Each pair of track wheels turns on a fixed axle, held at its middle in a 32.25 mm hole through a steel carrier 60 or 70 mm wide. Distances are from the middle, alike on both sides. A rubbing seal for a 32 mm shaft sits at 44 to 51 mm, and two taper roller bearings of 25 mm bore fill 52 to 88 mm, with a gap between them. Their inner rings must be set to 0.05 mm of end play at assembly. A grease cap ends the room at 113 mm. A skid turn tilts one wheel with 300 N m; on the front axles a stone pushes the pair back with 12.7 kN. Mud and grit are constant, and 12,000 are needed a year.

Every surface here is round and concentric, so I turn the axle from 32 mm S355 bar, bought ground to h9 and Ra 0.8 µm or finer, which welds well into the carrier. The bar's own diameter then serves both the carrier and the seal, for whose lips rolled or drawn bar is too rough, and a short slope at each shoulder leads the seal's lips on.

The journals are just under 25 mm, so the inner rings can slide as the play is set. They end at 86 mm, 2 mm short of the bearings' outer face, so a washer presses on the bearing and not on the axle. An M16 thread beyond takes the nut that sets the play, and the overall length of 224 mm stays inside the caps.

The weakest section is the journal's root: 300 N m on π x 25³ / 32 = 1,534 mm³ is 196 MPa, against a yield of about 345 at this thickness. A 0.4 mm fillet eases that corner.

CAD program (FreeCAD, mm):

```python
"""Axle."""

import FreeCAD as App
import Part
from FreeCAD import Vector

WHEEL_GAP = 88
WHEEL_BEARING = (25, 47, 15, 15, 11.5, 5.2)  # 32005, back to back, so that they take the moment that tilts a wheel 29 mm apart
WHEEL_CONE_Z = 8
WHEEL_SHOULDER_L = 6
AXLE_D = 32
AXLE_THREAD = 16
AXLE_L = 224
AXLE_FILLET = 0.4
WHEEL_CUP_Z = WHEEL_CONE_Z + WHEEL_BEARING[2], WHEEL_CONE_Z + WHEEL_BEARING[2] + WHEEL_SHOULDER_L
WHEEL_WASHER_Z = WHEEL_CUP_Z[1] + WHEEL_BEARING[2]

JOURNAL_START = WHEEL_GAP / 2 + WHEEL_CONE_Z
JOURNAL_END = WHEEL_GAP / 2 + WHEEL_WASHER_Z - 2  # short of the outer cone's face, so that the nut sets the bearings
JOURNAL_R = WHEEL_BEARING[0] / 2 - 0.007  # g6: the cups turn, and are the tight ones
AXLE_END = [(AXLE_D / 2, JOURNAL_START - 2.2), (AXLE_D / 2 - 1, JOURNAL_START), (JOURNAL_R, JOURNAL_START),  # the first slope leads the seal's lips on
            (JOURNAL_R, JOURNAL_END - 1), (JOURNAL_R - 0.6, JOURNAL_END), (AXLE_THREAD / 2, JOURNAL_END),
            (AXLE_THREAD / 2, AXLE_L / 2 - 1.5), (AXLE_THREAD / 2 - 1.5, AXLE_L / 2)]

# Half section from end to end, as (radius, z) points
points = [(0, -AXLE_L / 2), *[(r, -z) for r, z in reversed(AXLE_END)], *AXLE_END, (0, AXLE_L / 2)]
section = Part.Face(Part.makePolygon([Vector(r, 0, z) for r, z in points + points[:1]]))
axle = section.revolve(Vector(0, 0, 0), Vector(0, 0, 1), 360)

# Round the inner corners at the foot of the journals and of the threads
corners = [(JOURNAL_R, JOURNAL_START), (AXLE_THREAD / 2, JOURNAL_END)]
edges = [e for e in axle.Edges if isinstance(e.Curve, Part.Circle)
         and any(abs(e.Curve.Radius - r) < 1e-4 and abs(abs(e.Curve.Center.z) - z) < 1e-4 for r, z in corners)]
axle = axle.makeFillet(AXLE_FILLET, edges)

result = axle
Part.show(result)
```
